A dummy exhaust pipe for the roof of a model mining machine.

- Seen from behind, it should read as an open pipe that rises and turns to the rear. Nothing flows through it.
- It plugs by hand into a 4.9 mm hole in a 7.8 mm thick panel, with a 6.2 x 0.8 mm counterbore at top and bottom, and must stay in when the model is lifted or knocked.
- Pipes stand side by side, 8 mm apart from centre to centre.
- The panel's rear edge lies 19.7 mm behind the hole; stay inside it.
- Indoor use. 80,000 a year.

One ABS moulding combines pipe and fastening. A slotted snap peg, 4.8 mm across with 5.6 mm lips, clicks through the panel and opens in the lower counterbore, and its 6 mm collar sits in the upper one.

With a smooth collar, nothing would keep the outlet pointing to the rear: the peg has 0.1 mm of play in the hole and the collar 0.2 mm, so the pipe would swing aside at a touch. Four crush ribs on the collar, 0.2 mm high, overlap the counterbore's wall by 0.1 mm. Each bears on about 0.46 x 0.4 mm, which at ABS's yield of some 45 MPa gives 8 N. With a friction of 0.3 the four hold about 30 N mm, or 2 N at the outlet, 15 mm from the hole. They also add about 10 N of friction to the push by hand. They crush for good, so a pipe that is pulled out and refitted holds less firmly. Two lie on the mould's parting line and two square to it, so that all four come free as it opens.

The pipe is 7.2 mm across, so neighbours at 8 mm pitch keep 0.8 mm between them. It rises, bends on a 5.5 mm radius and ends 15 mm behind the hole, inside the panel's edge.

A solid bend this thick would sink as it cools, and a curved core can't be pulled. Two straight cores do the work instead. One enters through the peg, 2.8 mm across, and runs up the riser. The other enters the outlet, 4.4 mm across, and gives the open mouth that people see. They stop short of each other, with nearly 2 mm of plastic between at the nearest point, so neither has to seal against the other. In the outer corner of the bend they leave a lump 4.4 mm thick, where a shallow sink can still show; the gate belongs there, on the front of the bend, to keep it fed. The mouth keeps a 1.4 mm wall.

The part in build123d (millimetres):

```python
"""Exhaust. An elbow: up along x from its peg, then out to the rear along y. The origin lies on the hole's axis, halfway through the panel."""

import functools
import math
from build123d import *

GRID = 8.0
PIN_D, PIN_BORE, PIN_SLOT, PIN_SLOT_LONG = 4.8, 2.8, 1.0, 7.0
COLLAR_D, COLLAR_T = 6.0, 0.8
RIB_R, RIB_HIGH = 0.3, 0.2  # crush ribs on the collar: they keep the outlet pointing to the rear
LIP_D, LIP_AT, LIP_CREST, PIN_END = 5.6, 7.05, 7.4, 7.9  # a pin goes in with about 25 N and comes out with about 35
BUSH_D = 7.2
DRAFT = 0.6
SLOPE = math.tan(math.radians(DRAFT))
ELBOW_R, ELBOW_HIGH, ELBOW_OUT = 5.5, 13.0, 15.0
ELBOW_CORE, ELBOW_MOUTH_R, ELBOW_MOUTH_FROM = 10.6, 2.2, 3.2  # its two bores
X, Y, Z = Vector(1, 0, 0), Vector(0, 1, 0), Vector(0, 0, 1)


def oblong(x0, y0, x1, y1):
    return [(x0, y0), (x1, y0), (x1, y1), (x0, y1)]


def mm(*steps):
    return tuple(GRID * s for s in steps)


def facing(x, y, way, z=0):
    """A feature's place, given in steps of 8 mm, with its own z along the way and its own y as near the part's z as can be."""
    return Location(Plane(mm(x, y, z), x_dir=X if abs(way.Z) else Z.cross(way), z_dir=way))


def turned(profile):
    """A solid of revolution about z from (radius, z) points."""
    with BuildPart() as part:
        with BuildSketch(Plane.XZ):
            Polygon(*(profile if signed_area(profile) > 0 else profile[::-1]), align=None)
        revolve(axis=Axis.Z)
    return part.part


def signed_area(points):
    return sum(a[0] * b[1] - b[0] * a[1] for a, b in zip(points, points[1:] + points[:1])) / 2


@functools.cache
def cone(radius, root, tip, widen=False):
    """A round post that has the radius at z = root, and narrows (or widens) by the draft toward z = tip."""
    return turned([(0, root), (radius, root), (radius + SLOPE * abs(tip - root) * (1 if widen else -1), tip), (0, tip)])


def lips(across=LIP_D, z=0.0):
    """A crescent on each side of a pin: it fades toward the slot, so it passes the hole when the legs close, and has a ramp before and behind."""
    r, high = PIN_D / 2, (across - PIN_D) / 2
    bead = turned([(0, LIP_AT), (r - high - 0.05, LIP_AT), (r, LIP_CREST), (r - high - 0.05, PIN_END), (0, PIN_END)])
    return [Pos(side * high, 0, z) * bead for side in (1, -1)]


def shank(end):
    return turned([(0, 0), (COLLAR_D / 2, 0), (COLLAR_D / 2, COLLAR_T), (PIN_D / 2, COLLAR_T), (PIN_D / 2, end), (0, end)])


def crush_rib():
    """A round rib on the collar, along +z from the pipe's foot: rooted in the pipe, with a lead-in at its end."""
    return Pos(COLLAR_D / 2 + RIB_HIGH - RIB_R, 0, 0) * turned([(0, -0.2), (RIB_R, -0.2), (RIB_R, COLLAR_T - 0.3), (0, COLLAR_T - 0.05)])


@functools.cache
def peg(hollow=PIN_BORE, across=LIP_D, z=0.0):
    """One end of a snap pin along +z from the pipe's foot: hollow, and slotted along y."""
    with BuildPart() as part:
        add([shank(PIN_END)] + lips(across, z))
        add(turned(oblong(0, 0, hollow / 2, PIN_END)), mode=Mode.SUBTRACT)
        with Locations((0, 0, PIN_END)):
            Box(PIN_SLOT, GRID, 2 * PIN_SLOT_LONG, mode=Mode.SUBTRACT)
    return part.part


with BuildPart() as part:
    with BuildLine() as path:
        FilletPolyline((GRID / 2, 0), (ELBOW_HIGH, 0), (ELBOW_HIGH, ELBOW_OUT), radius=ELBOW_R)
    with BuildSketch(Plane.YZ.offset(GRID / 2)):
        Circle(BUSH_D / 2)
    sweep(path=path.wire())
    add(facing(0, 0, X) * cone(PIN_BORE / 2, GRID / 2, ELBOW_CORE), mode=Mode.SUBTRACT)
    add(Pos(ELBOW_HIGH, 0, 0) * facing(0, 0, Y) * cone(ELBOW_MOUTH_R, ELBOW_OUT, ELBOW_MOUTH_FROM), mode=Mode.SUBTRACT)
    add(facing(0.5, 0, -X) * peg())
    add([facing(0.5, 0, -X) * Rot(0, 0, 90 * k) * crush_rib() for k in range(4)])

result = part.part
```
